- Opening roof of a toy truck's cab; carries a light bar.
- Lifted by small fingers: it should click shut, let go at about 3 N and open to 90°.
- Datum: hinge axis at the cab's middle; forward and up are positive.
- Cab: flat top 1 mm below the axis, 63 mm wide, ending 48 mm forward. It is open from 47 mm forward back to the lugs, and between them down to 10 mm below the axis.
- Hinge lugs: 16 mm across, x ±22.7 to 32. A toy screw enters each from outside, with a 9.4 mm shoulder and a 15.5 mm flange that stops at x ±34.6 when tight. The roof must still turn. Behind each lug the cab has a stop face, on a line 50° down to the rear from the axis.
- Catch: a nib 4 mm wide points rearward from the windscreen's header. Its tip is 46.2 mm forward and 2.4 mm below the axis.
- Light bar: flat base 51.4 × 18.8 mm with round corners, 25.5 mm forward, 7.3 mm up; one 2.2 mm screw holds it from below at its centre.
- 100,000 a year, for indoor use.

The hinge decides this piece. A barrel along the rear edge ends in two cheeks outside the cab's lugs. Their 9.7 mm holes run on the screws' shoulders, and each cheek is thinner than the gap that the tight screw leaves, so the roof turns freely. Notches behind the lugs act as the stop at 90°.

At the front a tongue 8 mm wide hangs down about 12 mm and thins from 1.4 to 1.2 mm. Its eye snaps over the nib. It bends by 0.55 mm on the way, a strain of 1.5 × 1.4 × 0.55 / 10² = 1.2%, which ABS takes again and again if the root is rounded. A sharp corner there would about double the strain, and the tongue would crack in time, so its root has a radius of 0.7 mm, half its thickness, in front and behind. The 3 N release is to be tested.

The shell is moulded 1.6 mm thick with a shallow dome. A hollow that ran back to the hinge axis would leave a neck only 0.8 mm thick where the top joins the barrel, so it ends 1.6 mm farther forward, which leaves 1.3 mm. A recess with a flat floor takes the light bar and keeps it from turning on its one screw. Three short slides form the two hinge seats and the eye; the rest opens straight.

The part in build123d (millimetres):

```python
"""Roof, in the truck's coordinates: forward is -y, up is +z, and the hinge axis lies at y = -15.5, z = 94.5."""

import math
from functools import cache
from build123d import *

WALL = 1.6
DRAFT = 1.0
FINE = 0.6  # draft of ribs, bosses and bores
ROOT = 0.8  # radius of inside corners
SIDES = (1, -1)  # left, right
RUN_D = 9.7
WELL_D = 16.8
TAP_CLEAR = 2.5
CAB_TOP = 93.5
HINGE, LUG_D, LUG_X = (-15.5, 94.5), 16, (22.7, 32)
ROOF_OPEN, NECK_ANGLE = 90, -50
CATCH_Y, CATCH_W, CATCH_T, CATCH_Z, CATCH_EYE, NIB_W = -62.3, 8, 1.2, 89.6, (91, 93.3), 4
CATCH_ROOT = 0.7  # radius at the tongue's root, half its thickness
ROOF_Z, ROOF_DRAFT = CAB_TOP + 0.02, 6
ROOF_PLAN = [(0, -70, 80), (31.6, -62, 7.5), (31.9, HINGE[0], 0)]
ROOF_DOME, ROOF_APEX = 520, (-22, 105)
BARREL_D, CHEEK_T, CHEEK_SINK = 19.6, 3.3, 0.9
BAR_Y = -41
BAR_Z = 101.8
BAR_L = 51.4
BAR_W = 18.8


def mirrored(half):
    """The corners of an outline that is symmetric about u = 0, from those of one half."""
    return [*half, *((-c[0], *c[1:]) for c in reversed(half) if c[0])]


def outline(corners, inset=0.0):
    """A face through corners (u, v) or (u, v, radius), moved inward by inset."""
    area = sum(a[0] * b[1] - b[0] * a[1] for a, b in zip(corners, [*corners[1:], corners[0]]))
    corners = list(corners if area > 0 else reversed(corners))
    spots, runs = [Vector(*c[:2]) for c in corners], []
    for k, corner in enumerate(corners):
        come, go = (spots[k] - spots[k - 1]).normalized(), (spots[(k + 1) % len(spots)] - spots[k]).normalized()
        turn = math.atan2(come.cross(go).Z, come.dot(go))
        inward = Vector(-(come + go).Y, (come + go).X).normalized()
        at, hand = spots[k] + inward * (inset / math.cos(turn / 2)), math.copysign(1, turn)
        radius = max(corner[2] - hand * inset, 0.5) if len(corner) > 2 and corner[2] else 0
        reach = radius * abs(math.tan(turn / 2))
        runs.append([at - come * reach, at + inward * (hand * radius * (1 / math.cos(turn / 2) - 1)), at + go * reach] if radius else [at])
    edges = []
    for run, following in zip(runs, [*runs[1:], runs[0]]):
        edges += [Edge.make_three_point_arc(*run)] if len(run) > 1 else []
        edges.append(Edge.make_line(run[-1], following[0]))
    return Face(Wire(edges))


def rect(u0, u1, v0, v1, r=0):
    return outline([(u0, v0, r), (u1, v0, r), (u1, v1, r), (u0, v1, r)])


def patch(at, width, height, r=0):
    return rect(at[0] - width / 2, at[0] + width / 2, at[1] - height / 2, at[1] + height / 2, r)


def disc(d, at=(0, 0)):
    return Face(Wire.make_circle(d / 2, Plane.XY.shift_origin((*at, 0))))


def polar(radius, angle, at=(0, 0)):
    return at[0] + radius * math.cos(math.radians(angle)), at[1] + radius * math.sin(math.radians(angle))


def prism(axis, start, end, face, draft=0.0):
    """A face drawn along an axis ("x": u, v are y, z; "y": x, z; "z": x, y), narrowing by the draft on its way."""
    plane = {"x": Plane.YZ.offset(start), "y": Plane.XZ.offset(-start), "z": Plane.XY.offset(start)}[axis]
    if (end > start) == (axis == "y"):
        face, plane = face.mirror(Plane.XZ), Plane(plane.origin, plane.x_dir, -plane.z_dir)
    face, way = face if face.normal_at().Z > 0 else -face, Vector(0, 0, abs(end - start))
    return plane * (Solid.extrude_taper(face, way, draft) if draft else Solid.extrude(face, way))


def both(*solids):
    """Left-hand features with their mirror images."""
    return [*solids, *(solid.mirror(Plane.YZ) for solid in solids)]


def rooted(solid, level, radius=ROOT):
    """A rib, wall or boss that stands on a level face, with its root rounded. It starts inside that face."""
    box = solid.bounding_box()
    way = 1 if box.center().Z > level else -1
    ground = rect(box.min.X - 3, box.max.X + 3, box.min.Y - 3, box.max.Y + 3)
    whole = solid + prism("z", level - way * 0.06, level - way, ground)
    feet = [e for f in whole.faces() for w in f.inner_wires() for e in w.edges() if abs(e.center().Z - level) < 0.1]
    return whole.fillet(radius, feet) - prism("z", level - way * 0.03, level - way * 2, ground)


def pad(axis, start, end, *faces, draft=FINE, pair=False, mode=Mode.ADD, on=None, tip=0.0):
    """on: the height of the face that its root is rounded into; tip: the radius round its far end."""
    solids = [prism(axis, start, end, face, draft) for face in faces]
    if tip:
        solids = [eased(solid, tip, [math.copysign(axis == a, end - start) for a in "xyz"]) for solid in solids]
    if on is not None:
        solids = [rooted(solid, on) for solid in solids]
    add(both(*solids) if pair else solids, mode=mode)


def pocket(axis, start, end, *faces, draft=FINE, pair=False, tip=0.0):
    pad(axis, start, end, *faces, draft=draft, pair=pair, mode=Mode.SUBTRACT, tip=tip)


def pierce(axis, start, end, *faces, pair=False):
    pocket(axis, start, end, *faces, draft=0, pair=pair)


def trim(axis, face):
    pad(axis, -200, 200, face, draft=0, mode=Mode.INTERSECT)


def bore(axis, start, end, d, *places, lead=0.4, draft=FINE):
    """Holes of mean diameter d, with a lead-in at their mouths."""
    mouth, top = start + math.copysign(lead, end - start), d + abs(end - start) * math.tan(math.radians(draft))
    add([prism(axis, start, end, disc(top, at), draft) + prism(axis, start, mouth, disc(top + 2 * lead - 0.1, at), 45) for at in places], mode=Mode.SUBTRACT)


def brow(part, way=(0, 0, 1), least=0.45):
    """The edges round the faces that look that way."""
    edges = [e for f in part.faces() if f.normal_at().dot(Vector(way)) > least for e in f.edges()]
    return [e for e in edges if sum(e.is_same(other) for other in edges) == 1]


def eased(solid, radius, way=(0, 0, 1)):
    """A feature with the edges round its tip rounded."""
    return solid.fillet(radius, brow(solid, way, 0.9))


@cache
def roof_form(inset):
    with BuildPart() as form:
        # The hollow is inset at the rear too, which keeps the neck to the barrel thick
        pad("z", ROOF_Z, 107, outline(mirrored(ROOF_PLAN), inset), draft=ROOF_DRAFT)
        with Locations(Pos(0, ROOF_APEX[0], ROOF_APEX[1] - ROOF_DOME) * Rot(90, 0, 0)):
            Sphere(ROOF_DOME - inset, mode=Mode.INTERSECT)
        fillet([e for e in brow(form.part) if e.center().Y < HINGE[0] - 3], 2.4 - inset)
        pocket("z", 110, BAR_Z - inset, patch((0, BAR_Y), BAR_L + 1.5 + 2 * inset, BAR_W + 0.9 + 2 * inset, 7.6 + inset), draft=DRAFT)
    return form.part


def lug_room():
    """Room in the roof for the cab's lugs; the notches' edges stop it when it is open."""
    y, z = HINGE
    notch = prism("x", 0, 40, outline([HINGE, polar(14, -10, HINGE), polar(14, NECK_ANGLE + ROOF_OPEN, HINGE)]))
    notch &= prism("y", -40, 0, outline([(LUG_X[0] - 0.6, z - 4), (40, z - 4), (40, z + 11), (LUG_X[0] - 0.35, z + 11)]))
    room = Part() + [prism("x", -40, 40, disc(LUG_D + 0.8, HINGE)), prism("x", -40, 40, outline([HINGE, (y - 12, ROOF_Z), (y - 12, 80), (0, 80), (0, z)])), *both(notch)]
    return room & prism("y", -40, 0, outline(mirrored([(LUG_X[1] + 0.47, 80), (LUG_X[1] + 0.19, z + 10)])))


def catch_tongue():
    """It bends at its root, which is rounded into the sloping ceiling in front and behind."""
    front, rear, top = CATCH_Y - 0.12, CATCH_Y + CATCH_T + 0.12, ROOF_APEX[1] - 2.4
    lean, foot = (top - CATCH_Z) * math.tan(math.radians(FINE)), 1.2
    ceiling = lambda y: ROOF_APEX[1] - ROOF_DOME + math.sqrt((ROOF_DOME - WALL) ** 2 - (y - ROOF_APEX[0]) ** 2) + 0.03  # just inside the shell
    side = [(front - foot, top), (front - foot, ceiling(front - foot)), (front, ceiling(front), CATCH_ROOT), (front + lean, CATCH_Z),
            (rear - lean, CATCH_Z), (rear, ceiling(rear), CATCH_ROOT), (rear + foot, ceiling(rear + foot)), (rear + foot, top)]
    width = prism("z", top + 0.4, CATCH_Z - 1, rect(-CATCH_W / 2, CATCH_W / 2, front - 2, rear + 2), FINE)
    return (width & prism("x", -CATCH_W, CATCH_W, outline(side))).solid()


def catch_eye():
    return prism("y", -90, CATCH_Y + CATCH_T + 0.5, rect(-NIB_W / 2 - 0.5, NIB_W / 2 + 0.5, *CATCH_EYE))


@cache
def make_roof():
    cheek, z = LUG_X[1] + CHEEK_T, HINGE[1]
    with BuildPart() as roof:
        add(roof_form(0))
        add(prism("x", 1 - cheek, cheek - 1, disc(BARREL_D - 0.2, HINGE)) & prism("x", -50, 50, rect(-40, 0, z, 110)))
        add(roof_form(WALL), mode=Mode.SUBTRACT)
        pad("x", LUG_X[1] - 0.3, cheek + 0.5, disc(BARREL_D + 0.1, HINGE), draft=DRAFT, pair=True)
        trim("y", outline(mirrored([(cheek - 0.15, z - 12), (cheek, z), (cheek - 0.15, z + 12)])))
        add(lug_room(), mode=Mode.SUBTRACT)
        pocket("x", cheek, cheek - CHEEK_SINK, disc(WELL_D, HINGE), draft=10, pair=True)
        for s in SIDES:
            bore("x", s * (cheek - CHEEK_SINK), s * (LUG_X[1] - 1), RUN_D, HINGE)
        pierce("z", BAR_Z + 1, BAR_Z - 3, disc(TAP_CLEAR, (0, BAR_Y)))
        tongue = catch_tongue()
        add(tongue.chamfer(0.35, None, [tongue.edges().group_by(Axis.Z)[0].sort_by(Axis.Y)[0]]) - catch_eye())
    return roof.part


result = make_roof()
```
